Under the power button of a household robot sits a piece that carries the button, stops it from falling out of its cap, presses the switch and lets lamp light through. Datum: the button's underside on its axis, heights positive upward.

The button is 14 mm across and is glued to this piece. It has a curved light slot between radii 3.5 and 4.6, a straight one 1.1 wide from 0.2 to 5.2 off the axis, and a small moulding mark at its centre underneath. The cap's hole is 14.4 mm and its ceiling is 0.4 above the datum. Bosses in the cap leave a free circle of 16.1 mm. On the side away from the straight slot, the end of the robot's leather strap stands 2.1 mm from the axis, between heights -6.5 and -3. The switch knob is 3.5 mm across, with its top at -7.8. It needs 2.6 N and travels 0.25 mm. Three lamps stand on the board round the switch. Indoor use, 60,000 a year.

Light has to pass and a thumb has to press, so this is one moulding in polycarbonate, which is clear enough and doesn't crack easily. A disc 15.6 mm across and 1.4 mm thick lies under the button. The button is glued to it, with the glue kept clear of the light slots. The disc laps the cap's hole by 0.6 mm all round, which keeps the button in, and still clears the bosses.

From its middle a stem goes down to the switch knob at -7.8. It is 3.4 mm across at the tip, so it stays on the knob, and slim enough to hide only the inner end of the straight slot from the lamps. At 2.6 N it carries only 0.3 MPa.

The stem passes the strap's end with 0.35 mm to spare, or 0.15 with the button pushed over in its hole, so the strap must not be cut long. The strap also lies straight below over a third of the curved slot, which gets only slanting light there and will look dimmer. Judge that on the first mouldings, with the lamps lit.

The 0.4 mm under the cap's ceiling remains free, so small errors in height don't hold the switch down. A recess 3 mm wide and 0.5 deep in the top takes the button's moulding mark, and the two faces lie flat.

The part in build123d (millimetres):

```python
"""Light guide. Carries the button, keeps it in the cap and presses the switch."""

import math
from build123d import *

RIB_DRAFT = 0.5
THIN = 1.6
ADD, CUT = Mode.ADD, Mode.SUBTRACT
PLATEAU_Z = 59
CAP_H = 8.5
BUTTON_D = 14
BUTTON_PLAY = 0.4  # under the cap, so that no tolerance holds the switch down
BUTTON_Z = PLATEAU_Z + CAP_H - THIN - BUTTON_PLAY
KEY_BOARD_Z = 52.2
KEY_BOARD_T = 1.2
TACT_H = 4.3
TACT_Z = KEY_BOARD_Z + KEY_BOARD_T


def posts(spots, d, z0, z1, mode=ADD, draft=RIB_DRAFT):
    """Round bosses or cored holes from z0 to z1, d across at z1 and wider at z0."""
    high = abs(z1 - z0)
    radii = (d / 2 + high * math.tan(math.radians(draft)), d / 2)
    with Locations(*[(x, y, (z0 + z1) / 2) for x, y in spots]):
        if draft:
            Cone(*(radii if z1 > z0 else radii[::-1]), high, mode=mode)
        else:
            Cylinder(d / 2, high, mode=mode)


def holes(spots, d, z0, z1):
    posts(spots, d, z0, z1, CUT, 0)


MIDDLE = [(0, 0)]

with BuildPart() as guide:
    posts(MIDDLE, BUTTON_D + 1.6, 0, -1.4, draft=0)
    holes(MIDDLE, 3, -0.5, 0)  # for the mark of the button's gate
    posts(MIDDLE, 3.4, -1, TACT_Z + TACT_H - BUTTON_Z)

result = guide.part
```
